- Connects one 6 x 2 mm blade of a C20 plug to the wiring of a power strip, at 16 A and no more than 5 A/mm².
- Origin: blade axis, at the joint between the outlet and its back cap. Millimetres.
- The blade comes down through a slot 6.8 x 2.5 into a chamber 17.5 high. Guides 1.2 thick stand at both ends of the slot.
- Below the joint is a groove 4.1 wide and 7.0 deep, from x −5.0 to 11.4.
- The way out is a slot 6.5 x 1.0 in the groove's 1.5 floor, at x 8, y −1.45.
- A latching push-on terminal, 6.3 x 0.8 to IEC 61210, needs 8 of tab beyond the floor.
- The plug has three blades. Together they must hold 10 N and let go by 60 N.
- Three go in each outlet: 240,000 a year.

The way out lies 8 mm to one side of the blade, so the piece is a short rail with a pair of leaves at one end and the tab at the other. It is stamped and folded in a progressive die from 0.8 mm half-hard brass, the thickness the terminal needs, and tinned.

The current crosses 5.3 x 0.8 = 4.2 mm² in the rail and 3.6 mm² beside the tab's 1.8 mm latch hole. The hole governs, at 4.4 A/mm².

The leaves are 8.8 mm wide, enough to overlap the guides on both sides of the 6.8 mm slot, which keep the pair centred and ready. They are folded beneath the rail to gain length, and their lips flare to 3 mm so that the blade always enters between them. The leaves are drawn as they rest on the guides, 1.2 mm apart, but the die must form them to a free throat of 0.3 mm. A 2 mm blade then opens the pair by 1.7 mm, and I expect about 12 N a leaf. Formed as drawn, the pair would open by only 0.8 mm and press 5.6 N a leaf, and the outlet would hold under 8 N once the brass has relaxed. Six leaves at a friction of 0.3 hold just over 20 N, and about 16 once the brass has relaxed. Both are to be tested.

The part in FreeCAD (millimetres):

```python
"""C19 contact, drawn with its leaves resting on the guides; free, their throat is 0.3."""

import FreeCAD as App
import Part
from FreeCAD import Vector

WALL = 1.5
STRIP, FOLD_R, RAIL_H, LEAF_Y = 0.8, 0.65, 5.3, 1.45
FOLD_Z, THROAT_Z = -RAIL_H - FOLD_R - STRIP / 2, 13.4
LEAF = [(LEAF_Y, FOLD_Z), (LEAF_Y, 10), (0.95, THROAT_Z), (1.85, 15.1)]  # its mouth of 3 is wider than the slot
CONTACT_LINE = [(-y, z) for y, z in reversed(LEAF)] + LEAF
CAP_H = STRIP / 2 - FOLD_Z + 0.25 + WALL  # the contacts float 0.25, and can't hold the cap off its seat
TAB_W, TAB_L, TAB_LEAD, DETENT_D, DETENT_Z = 6.3, 8, 1, 1.8, 4.3  # IEC 61210 tab 6.3 x 0.8, with its detent hole
TAB_Z = -CAP_H - TAB_L
C19_TAB_X = 8
C19_CONTACT = ([-0.4], 8.8, C19_TAB_X)


def bent(line, start, end, t, r):
    """Sheet of thickness t and inside bend radius r, bent along a centre line in YZ, from start to end along X."""
    points = [Vector(start, y, z) for y, z in line]
    normals = [(b - a).normalize().cross(Vector(1, 0, 0)) for a, b in zip(points, points[1:])]
    bends = list(zip(normals, normals[1:]))
    mitres = [normals[0]] + [(m + n) * (1 / (1 + m.dot(n))) for m, n in bends] + [normals[-1]]
    right = [p + m * (t / 2) for p, m in zip(points, mitres)]
    left = [p - m * (t / 2) for p, m in zip(points, mitres)]
    profile = Part.makePolygon(right + left[::-1] + right[:1])
    sheet = Part.Face(profile).extrude(Vector(end - start, 0, 0))

    # the inside of each bend is on the side it turns to
    inside, outside = [], []
    for (m, n), a, b in zip(bends, left[1:-1], right[1:-1]):
        turns_left = m.cross(n).x > 0
        inside.append(a if turns_left else b)
        outside.append(b if turns_left else a)
    for corners, radius in ((inside, r), (outside, r + t)):
        middles = [c + Vector((end - start) / 2, 0, 0) for c in corners]
        edges = [e for e in sheet.Edges if any(e.CenterOfMass.distanceToPoint(p) < 1e-5 for p in middles)]
        sheet = sheet.makeFillet(radius, edges)
    return sheet


def contact(leaves, leaf_w, tab_x):
    """Pairs of spring leaves, folded from a rail that carries the push-on tab."""
    left, right = leaves[0] - leaf_w / 2, max(leaves[-1] + leaf_w / 2, tab_x + TAB_W / 2)
    back = -LEAF_Y - STRIP / 2
    tab = Part.makeBox(TAB_W, STRIP, -TAB_Z, Vector(tab_x - TAB_W / 2, back, TAB_Z))
    lead_edges = [
        e for e in tab.Edges
        if abs(e.CenterOfMass.z - TAB_Z) < 1e-5 and abs(e.CenterOfMass.y + LEAF_Y) < 1e-5
    ]
    tab = tab.makeChamfer(TAB_LEAD, lead_edges)
    detent = Part.makeCylinder(
        DETENT_D / 2, STRIP + 2, Vector(tab_x, back - 1, TAB_Z + DETENT_Z), Vector(0, 1, 0)
    )
    tab = tab.cut(detent)
    rail = Part.makeBox(right - left, STRIP, RAIL_H, Vector(left, back, -RAIL_H))
    strip = rail.fuse(tab)
    for x in leaves:
        strip = strip.fuse(bent(CONTACT_LINE, x - leaf_w / 2, x + leaf_w / 2, STRIP, FOLD_R))
    return strip.removeSplitter()


result = contact(*C19_CONTACT)
Part.show(result)
```
